On a Ø10 ground shaft in a robot's wrist, two 10 × 22 × 6 ball bearings stand 7 mm apart, and a belt pulley follows 7 mm after the second. Each gap needs a ring that passes the clamping force of an M4 end screw, up to 7 kN, from one inner ring to the next part. The bearings' inner rings are 13.8 mm across outside, and nothing may touch their seals or outer rings. The ring beside the pulley also turns inside a fixed Ø16 hole. Speeds reach 5,000 rpm. With two in every robot, 800 are used a year.

Bar work: turn, drill and part off, in free-cutting steel because the ring needs no hardness and the chips break well.

The length is the gap, 7 mm. The outside is Ø13, which stays 0.4 mm inside the edge of the bearing's inner ring and leaves 1.5 mm all round in the Ø16 hole. The bore is 10.1, so the ring slides over the ground seat without marking it. That leaves a section of 52.6 mm², and 7 kN presses it with 133 MPa, well below yield. Tumbling takes off the burrs, which would otherwise hold the bearing askew. Both gaps are alike, so one ring serves for both.

The part in build123d (millimetres):

```python
"""Spacer."""

from build123d import *

CROSS_D = 10
SPACER = (13, 7)


def outline(points):
    """A polygon of (x, y, corner radius)."""
    with BuildSketch() as shape:
        Polygon(*[p[:2] for p in points], align=None)
        for x, y, radius in points:
            if radius:
                fillet(shape.vertices().sort_by_distance((x, y, 0))[0], radius)
    return shape.sketch


def turned(points, axis=Axis.Z):
    """A solid of revolution through (radius, place along the axis), each with a corner radius if it has one."""
    plane = Plane(axis.position, z_dir=axis.direction)
    profile = outline([(*p, 0)[:3] for p in points])
    return Solid.revolve((plane.location * Plane.XZ.location * profile).face(), 360, axis)


def lathe_work(profile):
    outside, inside = profile
    return turned([*outside, *(inside[::-1] or [(0, outside[-1][1]), (0, outside[0][1])])])


def spacer_profile():
    (d, length), hole = SPACER, CROSS_D + 0.1
    return [(d / 2, 0), (d / 2, length)], [(hole / 2, 0), (hole / 2, length)]


with BuildPart() as spacer:
    add(lathe_work(spacer_profile()))

result = spacer.part
```
